Three equal links carry push and pull in the parallelograms of a desktop robot arm, 6,000 a year in all. Each turns at both ends on M3 screws 80 mm apart, between neighbours that leave 0.2 mm at each face. The hardest-worked one is driven by a 34.5 mm crank; with the servo stalled at 0.14 N m and the crank 20° from the link's line, it carries 12 N either way. That link's end also swings past a fixed corner 39.3 mm from the crank's axis.

The fixed corner decides the width. It is 39.3 mm from the crank's axis and the pin is at 34.5, so the rounded end may have a radius of 4.8 mm at most. I take 4, which makes the link 8 mm wide and 88 mm long and leaves 0.8 mm for play and scatter.

Laser-cut acrylic 3 mm thick is strong enough at that width. Beside a hole 4.8 x 3 mm remains, so 12 N gives 0.8 MPa. In compression the link would bow sideways at about 80 N (π² x 3,000 MPa x 18 mm⁴ / 80²), more than six times the load.

Both holes are 3.2 mm, so the link turns freely on the screws and the threads sit in its neighbours. With no thread and no handed feature, the same piece fits all three places either way round.

The model, in build123d:

```python
"""Rod."""

from build123d import *

T = 3  # extruded acrylic sheet, within 0.15
RUN_HOLE = 3.2  # an M3 screw passes or turns in it
LINK = 80  # between the pivots of upper arms, forearms and rods
BAR_W = 8


def bar(start, end, width):
    """A round-ended bar along x, between two pivots."""
    with BuildSketch() as outline:
        SlotCenterPoint(((start + end) / 2, 0), (end, 0), width)
    return outline.sketch


blank = bar(0, LINK, BAR_W)
with BuildPart() as rod:
    with BuildSketch():
        add(blank)
        with Locations((0, 0), (LINK, 0)):
            Circle(RUN_HOLE / 2, mode=Mode.SUBTRACT)
    extrude(amount=T)

result = rod.part
```
